- A small wedge that is pushed along under a steel sheet to swing an arm down, and pulled back to lift it.
- Datum: the clamping screw's axis at the sheet's underside; x sideways, y back, z up; mm.
- Sheet: 1.2 thick, with a slot for 32 of travel. Ribs under it leave 10.4 between them.
- Screw: M3 thumb screw from above, reaching z -3.8, in a loose nut 5.5 across flats and 2.4 high. The nut must not turn.
- Arm: two rails 10.6 apart, joined by a ramp 2 thick with a lengthwise slot 3.4 wide. With the slider fully back, the ramp's middle passes through y -3.7, z -6.2. It rises forward at 7.5 degrees, and at about 25 degrees when the arm is down.
- Load: the ramp pushes up with 54 N.
- Flame-retardant, up to 60 °C. Needed: 21,000 a year.

One piece has to push the ramp down and also pull it up, so it grips the ramp from both sides. A block 10 wide, 9 long and 5.2 high lies between the sheet's ribs with 0.2 on each side. Its lower front edge is rounded to 1.5 and forms the nose that runs on the ramp.

A neck 3 wide passes through the ramp's slot to a crossbar 8 wide and 2.4 thick underneath. The ramp's slope changes from 7.5 to 25 degrees, so the neck leans 16, about midway, and 0.1 of play on each face is enough.

The nut sits in a pocket 5.7 wide, under a roof of 1.4. Roof and nut make 3.8, just what the screw reaches. Pocket and screw slit are open to one side, so the nut slides in, and a plain two-plate mould makes the part in flame-retardant ABS without a side core.

The model, in CadQuery:

```python
"""Holder slider. Carries an M3 nut; its nose presses the arm's ramp down, and its tee lifts it. The origin is on the screw's axis, at the sheet's underside."""

import math

import cadquery as cq

M3_CLEAR = 3.4
DRAFT = 1
ARM_WALL = 2
SLIDER, NUT_ROOF, NOSE_RADIUS, TEE, TEE_NECK, TEE_LEAN = (10, 9, 5.2), 1.4, 1.5, (8, 2.4), 3, 16
NOSE = cq.Vector(NOSE_RADIUS - SLIDER[1] / 2, NOSE_RADIUS - SLIDER[2])
NOSE_TO_TEE = cq.Vector(-math.sin(math.radians(TEE_LEAN)), -math.cos(math.radians(TEE_LEAN)))
NOSE_TO_RAMP = NOSE_RADIUS + 0.1 + ARM_WALL / 2

width, length, height = SLIDER
tee = NOSE + NOSE_TO_TEE * (2 * NOSE_TO_RAMP - NOSE_RADIUS + TEE[1] / 2)
neck = (NOSE + tee) * 0.5

side = (
    cq.Sketch()
    .push([(0, -height / 2)])
    .rect(length, height)
    .reset()
    .vertices("<Y")
    .fillet(NOSE_RADIUS)
)
slider = (
    cq.Workplane("YZ")
    .placeSketch(side)
    .extrude(width / 2, taper=DRAFT / 2)
    .mirror("YZ", union=True)
)
slider = slider.union(
    cq.Workplane("YZ")
    .center(neck.x, neck.y)
    .slot2D((tee - NOSE).Length + TEE[1], TEE[1], 90 - TEE_LEAN)
    .extrude(TEE_NECK / 2, both=True)
)
slider = slider.union(
    cq.Workplane("YZ")
    .center(tee.x, tee.y)
    .circle(TEE[1] / 2)
    .extrude(TEE[0] / 2, both=True)
)

# pocket for the nut
flare = 2 * width * math.tan(math.radians(DRAFT / 2))
slider = slider.cut(
    cq.Workplane("YZ", origin=(-3.3, 0, -NUT_ROOF - 1.3))
    .rect(5.7, 2.6)
    .workplane(offset=width)
    .rect(5.7 + flare, 2.6 + flare)
    .loft(ruled=True)
)

# slit for the screw
slider = slider.cut(
    cq.Workplane("XY", origin=(width / 2, 0, -NUT_ROOF - 1))
    .slot2D(width + M3_CLEAR, M3_CLEAR)
    .extrude(height, both=True)
)

result = slider
```
